- Output gear and shaft of a steering servo. Heights from the underside of its toothed rim.
- Pinion: 12 teeth, module 0.5, 20 degrees, shift +0.3, 11.0 mm away, -0.05 to 4.4. Ratio 32:12.
- Bearings 6 x 10 x 3: the lower, -1.6 to 1.4, stands on a fixed post; the upper, 6.8 to 9.8, sits in the lid.
- Shaft seal: 10.0 to 10.8, gland 7.3 mm, cord 0.8.
- Lid's top at 11.5. Above it the horn: 25-tooth spline, 5.9 mm, up to 15.7; M3 screw.
- Sensor block from below, on the axis: 3.43 x 4.4 mm, 2.4 high, from 1.6; must creep lengthways.
- Stop pin: 2.02 mm, radius 5.5, 2.2 deep from the rim's top.
- A wheel passes at 4.4, 3.76 mm from the axis.
- 0.85 N m; 42.5 N sideways at the spline's top.
- Lid must lift off by hand. 30,000 a year.

One piece from rim to spline avoids a joint in the most loaded shaft. I turn it from 7075-T6, hob the rim, shape the spline and hard anodise it. The spline can't be hobbed: a 20 mm hob would run out 2.6 mm below it, across the 0.7 mm neck and into the journal under the seal and the bearing. A shaping tool ends its stroke in the neck. The price is wear: 113 N on the 4 mm face gives 845 MPa, just above the aluminium's first yield of about 840.

The 32 teeth reach 16.7 mm. A 12 mm skirt holds the lower bearing's outer ring, pressed in by 0.012 mm. The upper journal is 5.992 mm, so its ring slides off with the lid. The hub between is 6.8 mm and clears the passing wheel by 0.36.

The thinnest section that carries the full torque is the 5.1 mm neck under the spline, bored for the M3 thread. There 0.85 N m gives 37 MPa of shear.

A pocket 3.4 x 4.8 mm grips the sensor block across and leaves it 0.4 mm to creep along. The stop pin's hole is blind, 2.0 mm across, so the pin stands on its floor.

The part in CadQuery (millimetres):

```python
"""Output gear. Its sizes hold after hard anodising."""

import math
import cadquery as cq

UPPER_SEAM = 23.5
LEAD_IN = 0.3
DECK = UPPER_SEAM
PRESSURE_ANGLE = 20
BACKLASH = 0.01
OUTPUT_WHEEL = (0.5, 32, -0.3, BACKLASH)
FACE_1 = 1
FACE_2 = 1.3
FACE_3 = 2
OUTPUT_FACE = 4
PRESS = 0.02
RECESS_PRESS = 0.012
END_PLAY, FLOAT, GEAR_GAP, EDGE = 0.05, 0.15, 0.4, 0.1  # FLOAT takes up the tolerance of moulded heights
RING_PLAY = 0.008
BUSH_FLANGE_T = 0.25
GEAR_1_Z = DECK + BUSH_FLANGE_T
WHEEL_2_Z = GEAR_1_Z + FACE_1 + GEAR_GAP
PINION_3_Z = WHEEL_2_Z + FACE_2 + GEAR_GAP
OUTPUT_Z = PINION_3_Z + END_PLAY
OUTPUT_TOP = OUTPUT_Z + OUTPUT_FACE
GEAR_TOP = OUTPUT_TOP + GEAR_GAP + FACE_3
UPPER_BUSH_Z = GEAR_TOP + FLOAT + BUSH_FLANGE_T
SPLINE_TEETH, SPLINE_D, SPLINE_ROOT, SPLINE_LAND, SPLINE_L = 25, 5.9, 5.3, 0.16, 4
SPLINE_NOSE_D, SPLINE_NOSE_L = 4.9, 0.8
SPLINE_TOP, HORN_THREAD, HORN_DEPTH, HORN_DRILL, HORN_DRILL_DEPTH, HORN_SINK = 42.6, 3, 6, 2.5, 7.5, 0.15
HUB_D, NECK_D, NECK_L, SKIRT_D = 6.8, 5.1, 0.7, 12
BEARING, LOWER_BEARING_Z, UPPER_BEARING_Z = (6, 10, 3), 25.3, UPPER_BUSH_Z  # bore, outside, width
RING_T, RING_RELIEF = 0.55, 0.2  # a bearing ring's section, and the step that keeps a shoulder off the other ring
JOURNAL_D = BEARING[0] - RING_PLAY  # of shaft and post: the inner rings slide on, so that no fitting force crosses the balls
STOP_PIN_D = 2 + PRESS
STOP_PIN_R = 5.5
STOP_PIN_DEPTH = 2.2
POCKET_W = 3.4
POCKET_L = 4.8
POCKET_R = 0.8
COUPLER_H = 2.4
COUPLER_Z = LOWER_BEARING_Z + BEARING[2] + RING_RELIEF


def lean(height, angle):
    """What a drafted wall gives away over a height."""
    return height * math.tan(math.radians(angle))


def polar(radius, angle):
    return radius * math.cos(angle), radius * math.sin(angle)


def tip_diameter(gear):
    module, teeth, shift, _ = gear
    return module * (teeth + 2 + 2 * shift)


def gear_outline(gear):
    """Involute teeth, the first on +x."""
    module, teeth, shift, backlash = gear
    pressure, pitch_r = math.radians(PRESSURE_ANGLE), module * teeth / 2
    base_r = pitch_r * math.cos(pressure)
    tip_r = tip_diameter(gear) / 2
    root_r = pitch_r - module * (1.25 - shift)
    thickness = module * (math.pi / 2 + 2 * shift * math.tan(pressure)) - backlash

    def involute(radius):
        angle = math.acos(min(1, base_r / radius))
        return math.tan(angle) - angle

    def flank(middle, side, radius):
        return polar(radius, middle + side * (thickness / 2 / pitch_r + involute(pitch_r) - involute(radius)))

    foot_r, step = base_r if base_r > root_r + 0.1 else root_r, 2 * math.pi / teeth
    middle_r = (foot_r + tip_r) / 2
    outline = cq.Workplane("XY").moveTo(*flank(0, -1, root_r))
    for middle in (k * step for k in range(teeth)):
        if foot_r > root_r:
            outline = outline.lineTo(*flank(middle, -1, foot_r))
        outline = (
            outline
            .threePointArc(flank(middle, -1, middle_r), flank(middle, -1, tip_r))
            .threePointArc(polar(tip_r, middle), flank(middle, 1, tip_r))
            .threePointArc(flank(middle, 1, middle_r), flank(middle, 1, foot_r))
        )
        if foot_r > root_r:
            outline = outline.lineTo(*flank(middle, 1, root_r))
        outline = outline.threePointArc(polar(root_r, middle + step / 2), flank(middle + step, -1, root_r))
    return outline.close()


def spline_corners():
    """The 25T serration, corner by corner."""
    step, tip, root = 2 * math.pi / SPLINE_TEETH, SPLINE_LAND / SPLINE_D, SPLINE_LAND / SPLINE_ROOT
    tooth = [(SPLINE_D, -tip), (SPLINE_D, tip), (SPLINE_ROOT, step / 2 - root), (SPLINE_ROOT, step / 2 + root)]
    return [polar(d / 2, k * step + angle) for k in range(SPLINE_TEETH) for d, angle in tooth]


def turned(points):
    """A round piece from half its section, as (diameter, z)."""
    half = cq.Workplane("XZ").polyline([(d / 2, z) for d, z in points]).close()
    return half.revolve(360, (0, 0, 0), (0, 1, 0))


OUTPUT_L, SKIRT_Z, POCKET_Z = SPLINE_TOP - OUTPUT_Z, LOWER_BEARING_Z - OUTPUT_Z, COUPLER_Z - OUTPUT_Z
NECK_Z, JOURNAL_Z, RECESS_D = OUTPUT_L - SPLINE_L - NECK_L, UPPER_BEARING_Z - FLOAT - OUTPUT_Z, BEARING[1] - RECESS_PRESS
OUTPUT_SHAFT = [(JOURNAL_D - 2 * EDGE, NECK_Z), (JOURNAL_D, NECK_Z - LEAD_IN), (JOURNAL_D, JOURNAL_Z), (HUB_D, JOURNAL_Z), (HUB_D, OUTPUT_FACE)]
OUTPUT_SKIRT = [(SKIRT_D - 2 * EDGE, SKIRT_Z), (SKIRT_D, SKIRT_Z + EDGE), (SKIRT_D, 0)]
OUTPUT_RECESS = [(RECESS_D + LEAD_IN, SKIRT_Z), (RECESS_D, SKIRT_Z + LEAD_IN), (RECESS_D, POCKET_Z - RING_RELIEF),
                 (RECESS_D - 2 * RING_T, POCKET_Z - RING_RELIEF), (RECESS_D - 2 * RING_T, POCKET_Z)]

top, nose = OUTPUT_L, (SPLINE_D - SPLINE_NOSE_D) / SPLINE_NOSE_L
part = (
    cq.Workplane("XY", origin=(0, 0, top))
    .polyline(spline_corners()).close()
    .extrude(-SPLINE_L)
    .intersect(turned([(0, 0), (SPLINE_NOSE_D + nose * top, 0), (SPLINE_NOSE_D, top), (0, top)]))
)

# Shaft, with the neck into which the spline runs out, wheel and skirt
part = (
    part
    .union(turned([(0, NECK_Z + NECK_L), (NECK_D, NECK_Z + NECK_L), (NECK_D, NECK_Z), *OUTPUT_SHAFT, (0, OUTPUT_FACE)]))
    .union(gear_outline(OUTPUT_WHEEL).extrude(OUTPUT_FACE))
    .union(turned([(0, SKIRT_Z), *OUTPUT_SKIRT, (0, 0)]))
)

# Recess for the lower bearing, pocket for the coupler, and a blind hole on whose floor the stop pin stands
pocket = (
    cq.Workplane("XY", origin=(0, 0, POCKET_Z))
    .rect(POCKET_W, POCKET_L)
    .extrude(COUPLER_H)
    .edges("|Z").fillet(POCKET_R)
)
part = (
    part
    .cut(turned([(0, SKIRT_Z), *OUTPUT_RECESS, (0, POCKET_Z)]))
    .cut(pocket)
    .copyWorkplane(cq.Workplane("XY", origin=(0, 0, OUTPUT_FACE)))
    .pushPoints([(0, STOP_PIN_R)])
    .cskHole(STOP_PIN_D - PRESS, STOP_PIN_D - PRESS + 2 * EDGE, 90, STOP_PIN_DEPTH)
)

# M3 for the horn screw
part = part.cut(turned([
    (0, top), (HORN_THREAD + 2 * HORN_SINK, top), (HORN_THREAD, top - HORN_SINK), (HORN_THREAD, top - HORN_DEPTH), (HORN_DRILL, top - HORN_DEPTH),
    (HORN_DRILL, top - HORN_DRILL_DEPTH), (0, top - HORN_DRILL_DEPTH - lean(HORN_DRILL / 2, 20))]))

result = part
```
